- Leads gas into and out of the first head of a two-stage vacuum pump, and holds down its valves.
- Datum: axis, and joint with the 116 mm plate below.
- Plate below: valve recesses 16.5 mm across and 6.3 mm deep at (0, ±16) mm; a 3 mm pin at (-32, 0) stands up 6 mm.
- Valves: rims with 12 mm bore, to be held at 2.3 mm; flaps 8 × 0.8 mm on a 3 mm neck that points to -x. At y = -16 the inlet flap seats against this part. At y = +16 the outlet flap rises 2.5 mm from a 5 mm seat below.
- Hose nozzle: G1/8, thread 20 mm long, collar 18.6 mm, seated at x = +52, y = -16, height 10.5 mm.
- Elbow to the second head: taper R1/8, 8 mm long, at x = -52, y = +16, same height.
- A metal plate presses from above. M4 screws pass: twelve on a 103 mm circle from 0°, three 16 mm apart on a line 10° from x.
- Acid and solvent vapours.
- 2,000 a year.

Gas has to cross this plate twice, past two valves, and it carries acids and solvents. I make it from PTFE rod, turned to 116 mm and milled.

- **Plugs:** two, 16.3 mm across and 6.3 − 2.3 = 4 mm long. They reach into the recesses and squeeze the valves' rims, so the valves can lie deep, close to the chamber.
- **Inlet:** a 7 mm cross drilling meets a 5 mm bore, which the 8 mm flap covers from below.
- **Outlet:** a pocket 1 mm deep lets the flap rise 2.3 − 0.8 + 1 = 2.5 mm. Four 4 mm holes lead on from it. A flap blown flat leaves about 28 mm² of them open, as its neck lies almost wholly between two holes: still more than the seat's 19.6 mm².
- **Ports:** threaded 21.5 mm deep, so the long nozzle thread seats fully. They pass between the rim screws with 2.6 mm of PTFE to the nearest hole.
- **Thickness, 21 mm:** the 19 mm spot face for the nozzle's collar keeps 1 mm above and below.

The pin's hole has 0.2 mm of play.

The model, in OpenSCAD:

```openscad
// Inlet head plate.

$fn = 96;

M4_CLEAR = 4.5;
HEAD_D = 116;
EDGE = 0.3;
PLATE_H = 21;
RIM_R = 51.5;
RIM_COUNT = 12;
ROW_PITCH = 16;
ROW_ANGLE = 10;
PIN_AT = [-32, 0];
PIN_D = 3;
PIN_L = 12;
FIT = 0.1;
VALVE_Y = 16;
VALVE_BORE = 12;
RECESS_D = 16.5;
SEAT_BORE = 5;
PLUG_D = RECESS_D - 2 * FIT;  // two plugs of the head plate hold the valves close over the chamber
PLUG_H = 4;
GAS_H = 10.5;
GAS_D = 7;
SPOT_X = 52;
SPOT_D = 19;
POCKET_D = 11;  // behind the outlet flap
POCKET_H = 1;
OUTLET_EXIT_D = 4;
GAS_DEEP = SPOT_X + VALVE_BORE / 2;  // the cross drilling passes all four exits
G18_D = 9.73;
G18_CORE = 8.8;
G18_DEEP = 21.5;
inlet = 1;
eps = 0.01;

module head() {
    r = HEAD_D / 2;
    rotate_extrude($fn = 360)
        polygon([
            [0, 0], [r - EDGE, 0], [r, EDGE],
            [r, PLATE_H - EDGE], [r - EDGE, PLATE_H], [0, PLATE_H]
        ]);
    for (y = [-VALVE_Y, VALVE_Y])
        translate([0, y, -PLUG_H])
            cylinder(d = PLUG_D, h = PLUG_H + eps);
}

module screw_hole() {
    translate([0, 0, -eps])
        cylinder(d = M4_CLEAR, h = PLATE_H + 2 * eps);
}

// bore from the underside of a plug up to height top in the plate
module plug_bore(d, top) {
    translate([0, 0, -PLUG_H - eps])
        cylinder(d = d, h = PLUG_H + top + eps);
}

// bore from the spot face inward, along -z
module drill(d, deep) {
    translate([0, 0, -deep])
        cylinder(d = d, h = deep + eps);
}

module gas_port() {
    cylinder(d = SPOT_D, h = HEAD_D / 2 - SPOT_X + eps);
    drill(G18_D, G18_DEEP);
    drill(G18_CORE, G18_DEEP + 2);
    drill(GAS_D, GAS_DEEP);
}

difference() {
    head();

    for (i = [0 : RIM_COUNT - 1])
        rotate([0, 0, i * 360 / RIM_COUNT])
            translate([RIM_R, 0, 0])
                screw_hole();
    for (k = [-1, 0, 1])
        rotate([0, 0, ROW_ANGLE])
            translate([k * ROW_PITCH, 0, 0])
                screw_hole();

    // the inlet flap opens downward
    translate([0, -VALVE_Y, 0])
        plug_bore(SEAT_BORE, GAS_H);

    // the outlet flap opens upward
    translate([0, VALVE_Y, 0]) {
        plug_bore(POCKET_D, POCKET_H - PLUG_H);
        for (a = [45 : 90 : 315])
            rotate([0, 0, a])
                translate([(VALVE_BORE - OUTLET_EXIT_D) / 2, 0, 0])
                    plug_bore(OUTLET_EXIT_D, GAS_H + 1);
    }

    translate([PIN_AT[0], PIN_AT[1], -eps])
        cylinder(r = PIN_D / 2 + FIT, h = PIN_L / 2 + 1 + eps);

    for (port = [[inlet, -VALVE_Y], [-inlet, VALVE_Y]])
        translate([port[0] * SPOT_X, port[1], GAS_H])
            rotate([0, port[0] * 90, 0])
                gas_port();
}
```
